Two of these posts, 600 a year, carry the front of a driverless scrubber's steel bumper plate below its floor plate, each 110 mm to one side of a safety scanner. Measured from the ground and from the scanner's axis, the bumper plate's top is at 149 mm and reaches 100 mm rearward, the floor plate's underside is at 350 mm and starts 43 mm ahead of the axis, and the scanner looks out between 174 and 222 mm and needs the front 220 degrees free. When the machine pushes against an obstacle the bumper plate, 6 mm thick, is driven rearward with 1.04 kN, which one post may have to take alone, and the area is splashed with water.

What shapes this post is the scanner's view. In the scanner's band the post is only 33 mm wide, from 59 to 92 mm behind the axis, and stands fore and aft. Seen from the scanner it hides nothing ahead of 62 degrees from straight back, so about 235 degrees stay free.

Above the band the front edge slopes forward and the post grows to 100 mm at the floor plate, because the bending moment grows upward. The narrow part is worst at its top, 230 mm above the ground: 1,040 N × 84 mm on a section of 6 × 33 mm gives 80 MPa. A 60 mm radius eases the corner there.

It is laser cut from 6 mm S235. A 20 mm tab at each end fits a slot in its plate, so the two posts set the bumper plate's height and place before welding. Powder coating keeps off the rust.

The part in build123d (millimetres):

```python
"""Bumper post. x points rearward, with the scanner's axis at x = -612; z is the height above the ground; y = 0 is the middle of the post's thickness."""

import math
from build123d import *

WALL = 4
BUMPER_Z = (127, 178)
BUMPER_SPACER = 25
BUMPER_PLATE_Z = BUMPER_Z[1] - WALL - BUMPER_SPACER
FLOOR_Z = 350
PLATE_T = 6
TAB = 20
TAB_H = 4
POST_TAB = -537
PIN_D = 10
FLOAT_PLAY = 0.4


def turned(points, angle, about=(0, 0)):
    c, s = math.cos(math.radians(angle)), math.sin(math.radians(angle))
    return [(about[0] + x * c - y * s, about[1] + x * s + y * c) for x, y in points]


def contour(*corners):
    """A face through corners (x, y) or (x, y, radius)."""
    points, ends, edges = [Vector(c[0], c[1]) for c in corners], [], []
    for k, (corner, p) in enumerate(zip(corners, points)):
        back, on = (points[k - 1] - p).normalized(), (points[(k + 1) % len(points)] - p).normalized()
        r, half = corner[2] if len(corner) > 2 else 0, math.radians(back.get_angle(on)) / 2
        reach = r / math.tan(half)
        ends.append((p + back * reach, p + (back + on).normalized() * (r / math.sin(half) - r) if r else None, p + on * reach))
    for (start, middle, end), following in zip(ends, ends[1:] + ends[:1]):
        if middle is not None:
            edges.append(Edge.make_three_point_arc(start, middle, end))
        if (following[0] - end).length > 1e-6:
            edges.append(Edge.make_line(end, following[0]))
    face = Face(Wire(edges))
    return face if face.normal_at().Z > 0 else -face


def holes(d, points):
    """Round holes in the sketch at hand."""
    with Locations(*points):
        Circle(d / 2, mode=Mode.SUBTRACT)


def slots(d, length, angle, points):
    """Slots in the sketch at hand, with that length between the centres of their ends."""
    with Locations(*points):
        SlotCenterToCenter(length, d, rotation=angle, mode=Mode.SUBTRACT)


def tabs(points, angle=0):
    """Tabs on the sketch at hand, at points of its edge."""
    with Locations(*points):
        Rectangle(TAB, 2 * TAB_H, rotation=angle)


corners = ((-553, BUMPER_PLATE_Z), (-520, BUMPER_PLATE_Z), (-520, FLOOR_Z), (-620, FLOOR_Z), (-553, 230, 60))
t = PLATE_T
drilled = ()
float_slot = None
tabbed = [(POST_TAB, z) for z in (BUMPER_PLATE_Z, FLOOR_Z)]

with BuildPart() as p:
    with BuildSketch(Plane.XZ):
        add(contour(*corners))
        if tabbed:
            tabs(tabbed)
        for d, points in drilled:
            holes(d, points)
        if float_slot:
            length, angle, pin = float_slot
            slots(PIN_D + FLOAT_PLAY, length - FLOAT_PLAY, angle, turned([(length / 2, 0)], angle, pin))
    extrude(amount=t / 2, both=True)

result = p.part
```
